- Covers the wired lower frame of a toy quadcopter. The foam body is glued to its roof, z 26.7, in a pocket 44.6 x 28.6 with arm slots 5.6 wide.
- Datum: floor, midway between front and rear rotors; X nose, Z up; mm.
- Motors: 7 mm cans at (±50.5, 0), top faces z 26.5, and (-2, ±41), z 21.5. Propeller hubs turn 1.5 above those faces.
- Lower frame: joint at z 21, or z 16 along the wing arms. Its 9.1 mm cups have a barb on both sides across the arm, 0.45 proud, underside 3.55 below the joint.
- Flight board: top z 23.6, 3.1 holes at (±16.5, ±9.3). Screws, 1.4 x 5, rise from z 21.5.
- Button pin: 3 mm, at (5, 0). Lamps: 1.9 mm, 21.5 inboard of each rotor.
- Antenna: 0.5 mm wire, leaves through the side wall at (-11.5, -14), z 21.3.
- Pulling a propeller lifts its motor with up to 8 N.
- 100,000 a year.

The cover has to hold four motors down, clamp the board and close over the leads, so it is one ABS injection moulding: a 44 x 28 mm box with 1.1 mm walls and four hollow half-arms.

Each pod ends in a 1 mm lip with a 4.5 mm hole, which stops the can but lets the shaft through. Four ribs, 7.04 mm across, centre the can just below it.

Two clips a pod take the 8 N. They stand 0.23 mm off the cup at the bar, and a barb 0.58 mm proud bends them by 0.35 mm. Their legs are flat, 3.7 mm long and 0.95 mm thick, so that is 3 x 0.475 x 0.35 / 3.7² = 3.6 % strain, acceptable for a joint that is rarely opened. Legs curved round the pod would have their inner edges 0.77 mm from the neutral axis instead of 0.48: they would take 5.9 %, and ABS bears only about 4 % repeatedly. The shoulders that join the legs to the pod are 1 mm thick at the bend, so they are no weaker than the legs. The clips' windows are formed where the mould's halves shut on each other, so no slide is needed. Their flanks lean 3.5 degrees, and so does the face behind them, from the pod's edge to the clip's bar: 0.23 mm in 3.7. With the bar only 0.1 mm off the cup, that face would lean 1.5 degrees, and would soon wear and flash. The lower frame's designer is asked to make the barbs 0.58 mm proud instead of 0.45, before either mould is cut; at 0.45 they would catch the clips by only 0.22 mm.

Four bosses, 2.9 mm thick, pass through the board's holes. Their 4.4 mm shoulders press on its top, and 1.1 mm pilot holes take the screws.

The model, in CadQuery:

```python
"""Upper frame."""

import math
import cadquery as cq

LONG_ARM, WING_ARM, WING_X, WING_DROP = 50.5, 41, -2, 5
ROTORS = {"front": (LONG_ARM, 0, 0, 0), "left": (WING_X, WING_ARM, WING_DROP, 90), "rear": (-LONG_ARM, 0, 0, 180), "right": (WING_X, -WING_ARM, WING_DROP, 270)}
CLOCKWISE = ("front", "rear")
BUTTON_X = 5
WALL = 1.1
DRAFT = 1
BORE_DRAFT = 0.55
PLAY = 0.1
SHUT_OFF_DRAFT = 3.5  # on faces along which a mould's halves shut on each other
SEAM_Z = 21
POD_TOP = 27.5
POD_D = 9.1
POD_WALL = 0.9
ARM_W = 5.3
POD_BORE_D = POD_D - 2 * POD_WALL
LIP_T = 1
LIP_HOLE_D = 4.5
MOTOR_PLAY, GRIP_L = 0.04, 2.4  # four ribs in the upper pod centre it
VENT_W, VENT_DEPTH, VENT_R = 3.2, 3.2, 1
VENT_HEADING = {"front": 0, "left": -90, "rear": 0, "right": 90}
ARM_TOP = 23.3
ARM_R = 1.7
LOOP_W, LOOP_LEG_W, LOOP_ABOVE, LOOP_BELOW, LOOP_BAR = 4.4, 1.3, 1.6, 4.7, 1  # a small clip on each side of a pod
LOOP_T, LOOP_GAP = 1.18, 0.23  # how far it stands out, and its bar off the cup, for the shut-off behind its window; its legs are as thin as the mould fills
LAMP_FROM_ROTOR = 21.5
LAMP_BORE_D = 2.1
BOX_L, BOX_W, BOX_R, BOX_TOP = 44, 28, 3, 26.7
ROOF_WINDOWS = [(-13, 0, 11, 9), (15, 0, 8, 11), (0, 8.5, 24, 5), (-5.5, -8.5, 13, 5)]  # x, y, length, width
RISER_REACH = 15.2
RISER_TOP = 22
BAY_W = 25.8
POST_X = 16.5
POST_Y = 9.3
BOSS_D, BOSS_SHOULDER_D = 2.9, 4.4
PILOT_D = 1.1
SPRUE_D = 3
UPPER_SPRUE_AT = (-3.5, 0)
POSTS = [(sx * POST_X, sy * POST_Y) for sx in (1, -1) for sy in (1, -1)]
MOTOR_D = 7
MOTOR_Z = POD_TOP - LIP_T
BOARD_T = 0.8
BOARD_Z = 22.8
BOARD_TOP = BOARD_Z + BOARD_T
PLUNGER_D = 3
ANTENNA_AT = (-11.5, -11)
ANTENNA_SLOT = 1.2


def level(z):
    return cq.Workplane("XY", origin=(0, 0, z))


def lean(height, angle=BORE_DRAFT):
    """How far a drafted wall leans over that height."""
    return height * math.tan(math.radians(angle))


def shut_off(height):
    """How far a face leans over that height where a mould's halves shut on each other."""
    return lean(height, SHUT_OFF_DRAFT)


def turn(part, heading):
    return part.rotate((0, 0, 0), (0, 0, 1), heading)


def arm_place(name, part):
    """The part, modelled about a rotor at the origin, in its place on that arm."""
    x, y, drop, heading = ROTORS[name]
    return turn(part, heading).translate((x, y, -drop))


def arm_reach(name, along, across):
    """From a rotor to a wall of the centre that lies at x = along for the long arms and at y = across for the wing arms."""
    return LONG_ARM - along if name in CLOCKWISE else WING_ARM - across


def both_sides(half):
    """An outline from the corners of its left half, each given as distance from the middle and height."""
    return [(-y, z) for y, z in half] + [(y, z) for y, z in half[::-1]]


def rounded(length, width, radius):
    return cq.Sketch().rect(length, width).vertices().fillet(radius)


def cone(bottom_r, top_r, bottom, top):
    """An upright cone on the Z axis between two heights."""
    return cq.Workplane(obj=cq.Solid.makeCone(bottom_r, top_r, top - bottom, cq.Vector(0, 0, bottom)))


def ribbed_bore(z, length, mouth_d, grip_d, ribs):
    """A drafted bore that clears its shaft but for flat ribs, which lie midway between the corners of a polygon with one corner on +X."""
    grip = level(z).polygon(ribs, grip_d / math.cos(math.pi / ribs)).extrude(length)
    return level(z).circle(mouth_d / 2).extrude(length, taper=BORE_DRAFT).intersect(grip)


def arm_bar(inset, start, end):
    """The upper half of an arm between two distances inboard of the rotor; with an inset, the room in it."""
    half, far = ARM_W / 2 - inset, ARM_TOP - inset
    narrow = half - lean(far - SEAM_Z, DRAFT)
    return (
        cq.Workplane("YZ", origin=(-end, 0, 0))
        .polyline(both_sides([(half, SEAM_Z), (narrow, far)])).close()
        .extrude(end - start)
        .faces(">Z").edges("|X").fillet(ARM_R - inset)
    )


def loop_window(z):
    """Half the width between a clip's legs at that height."""
    return LOOP_W / 2 - LOOP_LEG_W + shut_off(z - SEAM_Z)


def latch_loop():
    """A clip on the pod's +X side, whose flat legs hang over the seam and spring over the cup's barb; the lead-in at its foot also takes a fingernail."""
    r, slant = POD_D / 2, lean(LOOP_BELOW)
    foot, bar, top = SEAM_Z - LOOP_BELOW, SEAM_Z - LOOP_BELOW + LOOP_BAR, SEAM_Z + LOOP_ABOVE
    inner, outer = r + LOOP_GAP, r + LOOP_T
    outline = (
        cq.Workplane("YZ")
        .polyline(both_sides([(LOOP_W / 2 - slant, foot), (LOOP_W / 2, SEAM_Z), (LOOP_W / 2 - 2 * slant, POD_TOP)])).close()
        .extrude(POD_D)
    )
    window = (
        cq.Workplane("YZ")
        .polyline(both_sides([(loop_window(z), z) for z in (bar, POD_TOP)])).close()
        .extrude(POD_D)
    )
    return (
        cq.Workplane("XZ")
        .polyline([(r - 0.7, SEAM_Z), (inner - PLAY / 2, SEAM_Z), (inner, bar), (inner + 0.02, foot + 0.35), (inner + 0.2, foot), (outer - slant, foot),
                   (outer, SEAM_Z), (outer - slant / 2, top - LOOP_T), (r - 0.7, top + 0.7)]).close()
        .extrude(LOOP_W, both=True)
        .intersect(outline)
        .cut(window)
    )


def pod_vent():
    """A round-bottomed notch in the +X side of a pod's top, by which rotor wash reaches the can."""
    return (
        cq.Workplane("YZ", origin=(LIP_HOLE_D / 4, 0, 0))
        .polyline(both_sides([(VENT_W / 2 - shut_off(VENT_DEPTH), POD_TOP - VENT_DEPTH), (VENT_W / 2, POD_TOP)])).close()
        .extrude(POD_D / 2)
        .faces("<Z").edges("|X").fillet(VENT_R)
    )


def pod_top(vent_heading):
    """Upper half of a pod, with its vent and two clips."""
    loop = latch_loop()
    return (
        level(SEAM_Z).circle(POD_D / 2).extrude(POD_TOP - SEAM_Z, taper=BORE_DRAFT)
        .faces(">Z").edges().fillet(0.7)
        .cut(turn(pod_vent(), vent_heading))
        .union(turn(loop, 90))
        .union(turn(loop, 270))
    )


def motor_seat():
    """The bore whose four ribs centre a 7 mm can, with their lead-in, and the hole in the lip."""
    mouth, ribs = POD_BORE_D / 2, MOTOR_Z - GRIP_L
    narrow = mouth - lean(ribs - SEAM_Z)
    return (
        cq.Workplane("XZ")
        .polyline([(0, SEAM_Z), (mouth + 0.2, SEAM_Z), (mouth, SEAM_Z + 0.3), (narrow, ribs), (MOTOR_D / 2, ribs + 0.5), (LIP_HOLE_D / 2, ribs + 0.5),
                   (LIP_HOLE_D / 2, POD_TOP), (0, POD_TOP)]).close()
        .revolve(360, (0, 0, 0), (0, 1, 0))
        .union(ribbed_bore(ribs, GRIP_L, 2 * narrow, MOTOR_D + MOTOR_PLAY, 4))
    )


def riser_side(inset):
    """A riser seen along the fuselage, with +X outboard of the centre; with an inset, the room in it."""
    foot, inner, outer = SEAM_Z - WING_DROP, BAY_W / 2 + PLAY - inset, RISER_REACH - inset
    top = RISER_TOP - inset / 2
    return (
        cq.Workplane("XZ")
        .polyline([(inner + lean(WING_DROP), foot), (outer, foot), (outer - lean(top - foot), top), (inner, top + outer - inner), (inner, SEAM_Z)]).close()
    )


def riser():
    """A channel, open inboard, that covers a wing arm's leads where they climb to the board."""
    half = ARM_W / 2
    outline = (
        cq.Workplane("YZ")
        .polyline(both_sides([(half - lean(WING_DROP), SEAM_Z - WING_DROP), (half, SEAM_Z), (half - lean(BOX_TOP - SEAM_Z), BOX_TOP)])).close()
        .extrude(BOX_W)
    )
    return riser_side(0).extrude(ARM_W, both=True).intersect(outline)


def riser_room():
    half, roof = ARM_W / 2 - WALL, BOX_TOP - WALL
    outline = (
        cq.Workplane("YZ")
        .polyline(both_sides([(half, SEAM_Z - WING_DROP), (half - lean(roof - SEAM_Z + WING_DROP), roof)])).close()
        .extrude(BOX_W)
    )
    return riser_side(WALL).extrude(ARM_W, both=True).intersect(outline)


roof = BOX_TOP - WALL

# board box, with the sprue's stub
frame = (
    level(SEAM_Z)
    .placeSketch(rounded(BOX_L, BOX_W, BOX_R))
    .extrude(BOX_TOP - SEAM_Z, taper=DRAFT)
    .faces(">Z").edges().fillet(1.5 * WALL)
    .union(cone(SPRUE_D / 2 + 0.1, SPRUE_D / 2, BOX_TOP, POD_TOP).translate((*UPPER_SPRUE_AT, 0)))
)

# arms and pods
for heading in (90, 270):
    frame = frame.union(turn(riser(), heading).translate((WING_X, 0, 0)))
for name in ROTORS:
    frame = frame.union(arm_place(name, pod_top(VENT_HEADING[name])))
    frame = frame.union(arm_place(name, arm_bar(0, POD_D / 4, arm_reach(name, BOX_L / 2 - WALL / 2, RISER_REACH - WALL / 2))))

# hollow
room = (
    level(SEAM_Z)
    .placeSketch(rounded(BOX_L - 2 * WALL, BOX_W - 2 * WALL, BOX_R - WALL))
    .extrude(roof - SEAM_Z, taper=DRAFT)
    .faces(">Z").edges().fillet(WALL / 2)
)
frame = frame.cut(room)
for heading in (90, 270):
    frame = frame.cut(turn(riser_room(), heading).translate((WING_X, 0, 0)))
lamp_bore = cq.Workplane("XY", origin=(-LAMP_FROM_ROTOR, 0, ARM_TOP)).circle(LAMP_BORE_D / 2).extrude(1.5 * WALL, both=True)
for name in ROTORS:
    frame = frame.cut(arm_place(name, motor_seat()))
    frame = frame.cut(arm_place(name, arm_bar(WALL, POD_D / 2, arm_reach(name, BOX_L / 2 - 2 * WALL, RISER_REACH - 1.5 * WALL))))
    frame = frame.cut(arm_place(name, lamp_bore))

# windows, the plunger's hole and the antenna's notch
for x, y, length, width in ROOF_WINDOWS:
    frame = frame.cut(cq.Workplane("XY", origin=(x, y, roof)).placeSketch(rounded(length, width, 2)).extrude(WALL))
frame = frame.cut(level(roof).center(BUTTON_X, 0).circle(PLUNGER_D / 2 + PLAY).extrude(WALL))
frame = frame.cut(
    cq.Workplane("XY", origin=(ANTENNA_AT[0], -BOX_W / 2, SEAM_Z))
    .box(ANTENNA_SLOT, 3 * WALL, ANTENNA_SLOT, centered=(True, True, False))
)

# screw bosses: each passes through the board and clamps it on a post with its shoulder
boss = (
    cone(BOSS_D / 2 - 0.04, BOSS_D / 2, BOARD_Z + PLAY, roof)
    .faces("<Z").edges().chamfer(0.3)
    .union(cone(BOSS_SHOULDER_D / 2, BOSS_SHOULDER_D / 2 + 0.05, BOARD_TOP, roof))
)
pilot = cone(PILOT_D / 2 + 0.025, PILOT_D / 2 - 0.025, BOARD_Z, BOX_TOP)
for x, y in POSTS:
    frame = frame.union(boss.translate((x, y, 0))).cut(pilot.translate((x, y, 0)))

result = frame
```
